A cord lifts the two masking discs of a marking robot. This part ties the cord to the pair of rods on which the discs' arms slide. Datum: the pivot rod's axis, in the middle of the line.

- Two stainless rods, 9.96 mm across, pass through: the pivot rod, and a cross rod 34 mm behind it. They must stay parallel, so that the arms slide freely.
- Neither rod may slip along its axis under 100 N.
- A 1.5 mm steel cord comes down from above, 44 mm behind the pivot and 5 mm outboard of the middle. It pulls with up to 316 N if the discs jam.
- The part swings 37 degrees with the pivot rod. It starts with the discs up and its tail 12 degrees below level, where the cross rod lies 33.3 mm behind the pivot as seen from above.
- Room: 15 mm to either side of the middle.
- Paint mist, grass and dust.
- One per robot, 150 robots a year.

The rods only stay parallel if their holes do, so both 10 mm holes are reamed in one set-up through a solid aluminium block. It is 16 mm thick, which gives each rod a long seat. The outline is a plain slot shape, 54 × 20 mm, with a 5 mm wall round each hole.

An M4 thread from the top edge meets each rod, so a screw can hold it against slipping.

The cord runs round the rounded tail, through two 2.5 mm holes and into a crimped ferrule. The holes lie 5 mm to either side of the middle, so the cord passes beside the head of the cross rod's screw. The thickness leaves 1.75 mm outside them.

A jammed pull of 316 N acts 10.75 mm from the cross rod's axis, which is the tail's radius and half the cord: 3.4 N m, or some 4 MPa in the section there. The size follows from the rods, not from strength.

The part in CadQuery (millimetres):

```python
"""Lever. Joins both rods in the middle; the lift cord runs round its tail, through two holes and into a crimped ferrule.

Origin on the pivot rod's axis, in the middle of the thickness; y points to the top edge, z outboard along the rods, and the tail lies toward -x.
"""

import cadquery as cq

CROSS_S = 34
ARM_W = 20
LEVER_T = 16
ROD_D = 10
CORD_SIDE = 5  # the cord comes down on the lever's outer side, beside the lever's screw
SIDES = (1, -1)

CORD_HOLE, CORD_HOLES = 2.5, [(-CROSS_S + 9, s * CORD_SIDE) for s in SIDES]

lever = (
    cq.Workplane("XY")
    .center(-CROSS_S / 2, 0)
    .slot2D(CROSS_S + ARM_W, ARM_W)
    .extrude(LEVER_T / 2, both=True)
    .faces(">Z")
    .workplane(origin=(0, 0, 0))
    .pushPoints([(0, 0), (-CROSS_S, 0)])
    .hole(ROD_D)
    .edges("%CIRCLE")
    .edges(cq.selectors.RadiusNthSelector(0))
    .chamfer(0.3)
)

screw_holes = cq.Workplane("XZ").pushPoints([(0, 0), (-CROSS_S, 0)]).circle(4 / 2).extrude(-ARM_W)
cord_holes = cq.Workplane("XZ").pushPoints(CORD_HOLES).circle(CORD_HOLE / 2).extrude(ARM_W, both=True)

result = lever.cut(screw_holes).cut(cord_holes)
```
